The input shaft of a linear axis ends in half a jaw coupling; the other half and the elastic spider come with the motor. Positions are measured outward from the drive face.
- The shaft end is 7.03 mm across and straight-knurled, from 2 to 7 out, with an M4 thread in its end.
- The bearing's inner ring, 8 × 12.5, has its face at 2 out. This part must press on it and must not touch the outer ring.
- A fixed ring with a 20 mm bore surrounds it up to 6 out.
- The two jaws end at 19.9 out. They are 5.6 long and 15.1 across. The gaps for the spider have flanks of 8 mm radius, centred 8.7 mm off the axis.
- Torque is 0.30 N m at 3,600 rpm. A belt kit can pull sideways with 180 N at the jaws' roots.
- 6,000 a year.

Nearly every surface is round about one axis, so the hub is turned from 6061-T6 bar and only the two jaw gaps are milled. The torque is small: 0.30 N m on a 3.5 mm radius is 86 N at the knurl. A press fit carries it without a keyway, which would weaken a 7 mm shaft.

The bore is 7 mm H7, to keep the press on the 7.03 mm knurl, and 5.4 mm deep, over a 5 mm seat. The 0.4 mm left at its end makes sure the hub lands on the bearing's inner ring. An M4 screw pulls it there, with its 4 mm head in a sink 4.2 mm deep below the jaws' roots, clear of the spider.

The end at the bearing is 13 mm across, chamfered to 12 mm at its face, so it touches only the inner ring. A 16.3 mm collar starts at 7.1 mm out, beyond the fixed ring. The mouths of the jaw gaps have a 0.4 mm lead-in for the spider.

The part in CadQuery (millimetres):

```python
"""Jaw hub. z = 0 bears on the bearing's inner ring; the jaws stand at +x and -x."""

import cadquery as cq

EDGE, LEAD_IN = 0.3, 0.4  # chamfers of edges and small holes, and of seats
M4_CLEAR = 4.5
FIXED_X = -2  # the bearing's outer face, from the drive face; minus is outward
HUB_D, HUB_OUT = 15.5, 19.9  # takes the spider of the motor kit's jaw coupling
HUB_L = HUB_OUT + FIXED_X
COLLAR_D, COLLAR_L, COLLAR_BLEND = 16.3, 0.9, 0.8
JAW_D, JAW_L, JAW_TIP = 15.1, 5.6, 0.6
JAW_GAP_R, JAW_GAP_Y = 8, 8.7  # the curved flanks
HUB_NECK_D, COLLAR_OUT, HUB_CHAMFER = 13, 7.1, 0.5
HUB_NECK_L = COLLAR_OUT + FIXED_X
HUB_BORE = 7
HUB_BORE_L = 5.4
HUB_SINK_D, HUB_SINK = 8, 4.2


def turned(outline):
    """A body of revolution: (radius, z) about z."""
    return cq.Workplane("XZ").polyline(outline).close().revolve(360, (0, 0), (0, 1))


root, c = HUB_L - JAW_L, HUB_CHAMFER
hub = turned([
    (HUB_BORE / 2 + EDGE, 0), (HUB_NECK_D / 2 - c, 0), (HUB_NECK_D / 2, c), (HUB_NECK_D / 2, HUB_NECK_L),
    (COLLAR_D / 2 - EDGE, HUB_NECK_L), (COLLAR_D / 2, HUB_NECK_L + EDGE), (COLLAR_D / 2, HUB_NECK_L + COLLAR_L),
    (HUB_D / 2, HUB_NECK_L + COLLAR_L + COLLAR_BLEND), (HUB_D / 2, root - (HUB_D - JAW_D) / 2), (JAW_D / 2, root),
    (JAW_D / 2, HUB_L - JAW_TIP), (JAW_D / 2 - JAW_TIP, HUB_L), (HUB_SINK_D / 2, HUB_L),
    (HUB_SINK_D / 2, root - HUB_SINK), (M4_CLEAR / 2, root - HUB_SINK), (M4_CLEAR / 2, HUB_BORE_L),
    (HUB_BORE / 2, HUB_BORE_L), (HUB_BORE / 2, EDGE),
])

# gaps between the jaws, with a lead-in for the spider
gap = turned([(0, root), (JAW_GAP_R, root), (JAW_GAP_R, HUB_L - LEAD_IN), (JAW_GAP_R + LEAD_IN, HUB_L), (0, HUB_L)])
for y in (-JAW_GAP_Y, JAW_GAP_Y):
    hub = hub.cut(gap.translate((0, y, 0)))

result = hub
```
